Air is sucked from a turning wheel up into the fixed chassis of a window cleaning robot. This part closes the gap between the two. Radii are from the wheel's axis, heights from the glass.

- The wheel's top is flat at z 13, out to radius 51. A collar of radius 34 stands on it up to z 16.
- Six keys on the wheel, evenly spaced: 2 mm wide, 0.9 mm high, from radius 35.3 to 37.5.
- The chassis is flat at z 17. Its suction openings end at radius 31.5, and exhaust slots begin at 46.5; keep clear of them.
- The pressure inside is 2.8 kPa below that outside.
- The wheel turns at 70 rpm, both ways, and can move 0.3 mm along its axis.
- Drag: under 0.1 N m.
- Wet and dusty; 100,000 a year.

The gap moves and the drag must be small, so this is a soft lip and not a squeezed ring. It is moulded in silicone, greased, and turns with the wheel.

The foot has a radius of 33.3 mm and is stretched by 2% on the collar. Six pockets take the keys, so that the foot can't creep round. They are moulded from radius 34.4, because the stretch carries their inner walls out by 0.7 mm. On the collar that becomes 35.1, which clears the keys' inner ends at 35.3 by 0.2 mm. Pockets moulded to the keys' own place, from radius 35.15, would come to 35.8 on the collar, 0.5 mm past those ends, and the foot would ride up on the keys. From the foot a thin lip slants outward to radius 42, 4.5 mm short of the exhaust slots.

As moulded, the lip's edge stands at z 17.7. The chassis bends it back by 0.7 mm, so it still touches after 0.3 mm of end movement. The outside air is under the lip and presses it on the chassis, so it seals harder as suction rises. That force is about 1,400 mm² x 2.8 kPa = 4 N. At a friction of 0.3 and 42 mm radius, the drag is some 0.05 N m. The edge is 0.6 mm thick, so that it follows the surface.

CAD program (build123d, mm):

```python
"""Wheel seal. A greased V-ring, stretched on the collar and keyed to the wheel: the air outside presses its lip on the chassis."""

from build123d import *

BASE_Z = 17
WHEEL_TOP = 13
COLLAR_R = 34
SEAL_TIP, SEAL_LIP, SEAL_KEYS = (42, BASE_Z + 0.7), 0.6, 6  # the lip as moulded; the chassis bends it back


def drafted(sketch, z0, z1, draft=1.0):
    """The sketch carried from z0 up or down to z1, narrowing by the draft."""
    solid = Solid.extrude((Pos(0, 0, z0) * sketch).face(), (0, 0, z1 - z0))
    sides = [f for f in solid.faces() if f.bounding_box().size.Z > 1e-3]
    return solid.draft(sides, Plane.XY.offset(z0), draft if z1 > z0 else -draft) if draft else solid


def patch(x0, x1, y0, y1, r=0.0):
    with BuildSketch() as plan:
        with Locations(((x0 + x1) / 2, (y0 + y1) / 2)):
            RectangleRounded(x1 - x0, y1 - y0, r) if r else Rectangle(x1 - x0, y1 - y0)
    return plan.sketch


def profile(*points):
    """A section (r, z) to revolve; a third number rounds that corner."""
    with BuildSketch() as section:
        Polygon(*(p[:2] for p in points), align=None)
        for r, z, radius in (p for p in points if len(p) == 3):
            fillet(section.vertices().sort_by_distance((r, z, 0))[0], radius)
    return Plane.XZ * section.sketch


def seal_key(play=0.0, inward=0.0):
    """A key of the wheel, or with play its pocket, which can begin further inward."""
    return drafted(patch(COLLAR_R + 1.3 - play - inward, COLLAR_R + 3.5, -1 - play, 1 + play), WHEEL_TOP, WHEEL_TOP + 0.9 + play, 1)


r, (tip_r, tip_z), key = COLLAR_R - 0.7, SEAL_TIP, seal_key(0.15, 0.75)  # the stretch carries the pockets out by 0.7
with BuildPart() as seal:
    revolve(profile((r, WHEEL_TOP), (r + 3.1, WHEEL_TOP), (r + 3.2, WHEEL_TOP + 1.5), (tip_r, tip_z - SEAL_LIP), (tip_r, tip_z),
                    (tip_r - SEAL_LIP, tip_z), (r + 2.3, WHEEL_TOP + 2.3), (r, WHEEL_TOP + 2.3)))
    with PolarLocations(0, SEAL_KEYS):
        add(key, mode=Mode.SUBTRACT)

result = seal.part
```
